All cables from the control cabinet enter a robot's base through this panel, which closes a 260 × 96 mm window over a flat gasket, with ten M5 threads behind it at 70 mm pitch in two rows 114 apart. From the window's centre it carries two plug sockets at x = 35 and 105 (cut-outs 35 × 82, four M4 screws each on 32 × 103), an M32 battery holder at (−32, 22), an M12 air union at (−32, −26), a circuit board behind it on four M3 spacers, 60 × 76 round (−90, 0), two M5 posts for a cable holder at x = −4, y = 28 and −40, and an M4 earth screw at (70, −40). Plugs are pushed in by hand with up to 200 N, coolant mist settles on the outside, the panel must conduct to earth, and 150 are needed a year.

This is a flat plate full of holes, so it is laser cut, with no tooling to pay for. I choose DC01 steel, 4 mm thick. That gives an M4 screw 4 / 0.7 = 5.7 turns of thread, so sockets, spacers and earth screw go straight into the sheet, without nuts. The threads are tapped in a jig. Zinc plating resists the mist and still conducts, which paint would not.

The outline is 300 × 130 with corners of R8. It overlaps the window by 20 mm at the ends and 17 mm above and below, which leaves a full land for the gasket. The M5 holes stand 8 mm from the edge. Between the two socket cut-outs 35 mm of sheet remain, room for the earth screw and for panel screws between the socket flanges. The holes for holder and union are 0.5 mm over their threads, so both drop in.

CAD program (build123d, mm):

```python
"""Connector panel."""

import math
from functools import cache
from typing import NamedTuple
from build123d import *

PITCH = {3: 0.5, 4: 0.7, 5: 0.8, 6: 1, 8: 1.25, 10: 1.5, 12: 1.75, 16: 2}
TAP_DRILL = {3: 2.5, 4: 3.3, 5: 4.2, 6: 5, 8: 6.8, 10: 8.5, 12: 10.2, 16: 14}
CLEARANCE = {3: 3.4, 4: 4.5, 5: 5.5, 6: 6.6, 8: 9, 10: 11, 12: 13.5, 16: 17.5}
COUNTERBORE = {4: 8, 5: 9.5, 6: 11, 8: 14, 10: 17.5, 12: 20, 16: 26}
WASHER = {10: (10.5, 20, 2), 12: (13, 24, 2.5)}  # ISO 7089: bore, outside, thickness
LEAD_IN = 0.6  # chamfer of bores and spigots
GASKET = 0.8
AXIS = [(0, 0)]
FLIP = Rot(180, 0, 0)


def grid(dx, dy, x=0, y=0):
    return [(x + i * dx / 2, y + j * dy / 2) for i, j in ((1, 1), (-1, 1), (-1, -1), (1, -1))]


class Holes(NamedTuple):
    """Like holes along the z of a frame, from the face z to the level `to`.
    kind: drill, flat (flat bottom), ream, tap (blind), through (tapped through) or bore (a seat with a lead-in)."""
    kind: str
    d: float
    at: list
    z: float
    to: float
    frame: Location = Location()

    @property
    def depth(self):
        return abs(self.z - self.to)

    def places(self):
        return [self.frame * Pos(x, y, self.z) * (FLIP if self.to > self.z else Location()) for x, y in self.at]

    def from_behind(self):
        return self._replace(z=self.to, to=self.z)

    def threads(self):
        return [{"male": False, "d": self.d, "pitch": PITCH[self.d], "from": p.position, "to": (p * Pos(0, 0, -self.depth)).position} for p in self.places()]


class Bolts(NamedTuple):
    """Socket screws along z: their heads, or the washers under them, bear at `head`, and their thread takes hold at `joint`."""
    size: int
    length: int
    at: list
    head: float
    joint: float
    washer: bool = False

    @property
    def way(self):
        return 1 if self.head > self.joint else -1

    @property
    def lift(self):
        return WASHER[self.size][2] if self.washer else 0

    def clear(self, frame=Location(), to=None):
        return Holes("drill", CLEARANCE[self.size], self.at, self.head, self.joint if to is None else to, frame)

    def seat(self, face, frame=Location()):
        return Holes("flat", WASHER[self.size][1] + 1 if self.washer else COUNTERBORE[self.size], self.at, face, self.head, frame)

    def tapped(self, frame=Location(), through=None):
        end = self.head - self.way * math.ceil(self.length - self.lift + 1.5 * PITCH[self.size])
        return Holes("tap" if through is None else "through", self.size, self.at, self.joint, end if through is None else through, frame)


PANEL_SIZE, PANEL_SHEET = (300, 130), 4
PANEL_SCREWS = Bolts(5, 12, [(70 * k, y) for y in (57, -57) for k in range(-2, 3)], GASKET + PANEL_SHEET, 0)
EARTH_SCREW = Bolts(4, 5, AXIS, 0.8, 0)
SOCKETS_AT, SOCKET_FLANGE, SOCKET_CUTOUT, SOCKET_PITCH = [(35, 0), (105, 0)], (43, 113, 5), (35, 82), (32, 103)  # Han 16B bulkhead housings: power, signals
SOCKET_SEAT = PANEL_SCREWS.head + GASKET
SOCKET_SCREWS = Bolts(4, 10, [p for at in SOCKETS_AT for p in grid(*SOCKET_PITCH, *at)], SOCKET_SEAT + SOCKET_FLANGE[2], PANEL_SCREWS.head)
BOARD_AT = (-90, 0)
BOARD_PITCH = (60, 76)
BATTERY_THREAD = (32, 1.5)
BATTERY = Pos(-32, 22, SOCKET_SEAT)
UNION_THREAD = (12, 1)
AIR_INLET = Pos(-32, -26, PANEL_SCREWS.head)
THREAD_PLAY = 0.25
PANEL_EARTH = Pos(70, -40, GASKET) * FLIP * Rot(0, 0, -90)
PANEL_HOLES = {
    "socket screws": SOCKET_SCREWS.tapped(through=GASKET),
    "board spacers": Holes("through", 3, grid(*BOARD_PITCH, *BOARD_AT), GASKET, PANEL_SCREWS.head),
    "earth screw": EARTH_SCREW.tapped(PANEL_EARTH, through=-PANEL_SHEET),
}
HOLDER_AT = (-4, -6)
HOLDER_SHEET = 6
HOLDER_PITCH = 68
HOLDER_TAPS = Holes("through", 5, [(way * HOLDER_PITCH / 2, 0) for way in (1, -1)], 0, HOLDER_SHEET)
POST_SCREWS = Bolts(5, 12, [(HOLDER_AT[0], HOLDER_AT[1] - x) for x, _ in HOLDER_TAPS.at], SOCKET_SEAT, GASKET)


def chamfered(points):
    """The corners of a section, with each third number turned into a chamfer."""
    out = []
    for before, corner, after in zip(points[-1:] + points[:-1], points, points[1:] + points[:1]):
        if len(corner) == 2:
            out.append(corner)
            continue
        for other in (before, after):
            share = corner[2] / math.dist(corner[:2], other[:2])
            out.append(tuple(c + (o - c) * share for c, o in zip(corner[:2], other[:2])))
    return out


def rounded(points):
    """A polygon; a third number is the radius of that corner."""
    flat = [p[:2] for p in points]
    area = sum(a[0] * b[1] - a[1] * b[0] for a, b in zip(flat, flat[1:] + flat[:1]))
    with BuildSketch() as sketch:
        Polygon(*(flat if area > 0 else flat[::-1]), align=None)
        for x, y, radius in (p for p in points if len(p) == 3):
            fillet(sketch.vertices().sort_by_distance((x, y, 0))[0], radius)
    return sketch.sketch


def turned(points):
    return Plane.XZ * rounded(chamfered(points))


@cache
def hole_shape(kind, d, depth):
    """The room that one hole takes, from z = 0 down. Threads are plain, over a tap drill that runs two pitches on."""
    wall = [(d / 2, 0), (d / 2, -depth)]
    if kind == "bore":
        wall = [(d / 2 + LEAD_IN, 0), (d / 2, -LEAD_IN), (d / 2, -depth)]
    if kind == "tap":
        wall += [(TAP_DRILL[d] / 2, -depth), (TAP_DRILL[d] / 2, -depth - 2 * PITCH[d])]
    with BuildPart() as hole:
        revolve(turned([(0, 0), *wall, (0, wall[-1][1])]), Axis.Z)
    return hole.part


def drill(*groups):
    for holes in groups:
        with Locations(*holes.places()):
            add(hole_shape(holes.kind, holes.d, holes.depth), mode=Mode.SUBTRACT)


with BuildPart() as panel:
    with BuildSketch(Plane.XY.offset(GASKET)):
        RectangleRounded(*PANEL_SIZE, 8)
        with Locations(*SOCKETS_AT):
            RectangleRounded(*SOCKET_CUTOUT, 2, mode=Mode.SUBTRACT)
        for place, (d, _) in ((BATTERY, BATTERY_THREAD), (AIR_INLET, UNION_THREAD)):
            with Locations((place.position.X, place.position.Y)):
                Circle(d / 2 + THREAD_PLAY, mode=Mode.SUBTRACT)
    extrude(amount=PANEL_SHEET)
    drill(PANEL_SCREWS.clear(), POST_SCREWS.clear(), *PANEL_HOLES.values())

result = panel.part
```
